- Spreads six gripper segments in a tool clamp, lets them fold, and knocks the holder loose.
- Datum: spindle shaft's face, z rearward, part at its rear stop. It travels 9 mm forward.
- Segments: pads slope 11° to the axis, 21 mm across at z 12, narrower rearward; a tool holds the part 3 mm forward, where they lean in 1° and so slope 10°; on release they fold in about 2.6 mm a side. Their heels, 16.1 mm bore at z 46 to 51, need support throughout.
- Forward, the front end must stand 10.5 mm before the shaft's face.
- Rear stop: shaft web at z 62, with a 14.2 mm hole; 17 mm bore before it.
- Drawbar: M10×1 stud from z 44, with a 6 mm lock screw of the same thread before it. Screwed on and adjusted from the front.
- Loads: 2.3 kN pull, 2.9 kN push.
- Cleaning air passes through. Paste, dust.
- 300 a year.

The pads slide under 8 kN of total spreading force, so this is H13, turned, hardened and ground. The wedge matches the pads' 10° on a tool and is 23.3 mm across at its front. Behind it a 35° ramp drops to a 13.7 mm neck. After 9 mm of travel the pads stand over the foot of the ramp and the neck, and can fold.

A 16 mm collar runs from z 43 to 62. It sits under the heels at both ends of travel, and its end face is the rear stop.

The front end starts at z −1.5, so it reaches 10.5 mm before the face. It is a hexagon, 17 mm across flats, to turn the cone when the knock-out is set. A 10.5 mm bore admits the lock screw and passes air.

The neck keeps 61 mm² round that bore: 2.9 kN gives 48 MPa.

The model, in build123d:

```python
"""Clamping cone."""

from math import radians, tan
from build123d import *

EDGE = 0.3  # edges and hole mouths that a hand meets are broken so far; milled and drilled ones are drawn square
STROKE, KNOCK_OUT = 9, 10.5  # a tool holds the drawbar at 3; released, the tip stands KNOCK_OUT before the face
WEB_Z = 62
PAD_D, PAD_Z, WEDGE, RAMP, COLLAR_D, TIP_FLATS = 21, 12, 10, 35, 16, 17  # greased, wedge and claw make 11 kN of 2.3


def wedge(z):
    return PAD_D - 2 * (z - PAD_Z) * tan(radians(WEDGE)), z


def turned(outside, inside, mode=Mode.ADD):
    """Revolves two rows of corners, each (diameter, z) or (diameter, z, chamfer), front to rear; a negative chamfer is a radius."""
    corners = outside + inside[::-1]
    with BuildSketch(Plane.XZ) as section:
        Polygon(*[(d / 2, z) for d, z, *_ in corners], align=None)
        for d, z, *size in corners:
            if size:
                blunt = chamfer if size[0] > 0 else fillet
                blunt(section.vertices().sort_by_distance((d / 2, z))[0], abs(size[0]))
    revolve(section.sketch, Axis.Z, mode=mode)


TIP_Z, TIP_L, TIP_BORE, CONE_THREAD_Z = STROKE - KNOCK_OUT, 6, 10.5, 34

head, knee, neck, collar = wedge(TIP_Z + TIP_L + 1), wedge(14), 13.7, COLLAR_D
with BuildPart() as cone:
    turned([(20, TIP_Z), (20, TIP_Z + TIP_L), (head[0], TIP_Z + TIP_L, EDGE), head, knee,
            (neck, knee[1] + (knee[0] - neck) / 2 / tan(radians(RAMP))), (neck, 41), (collar, 43), (collar, WEB_Z, 0.3)],
           [(TIP_BORE, TIP_Z), (TIP_BORE, CONE_THREAD_Z), (10, CONE_THREAD_Z), (10, WEB_Z)])
    with BuildSketch(Plane.XY.offset(TIP_Z)):
        Circle(12)
        RegularPolygon(TIP_FLATS / 2, 6, major_radius=False, rotation=30, mode=Mode.SUBTRACT)
    extrude(amount=TIP_L, mode=Mode.SUBTRACT)

result = cone.part
```
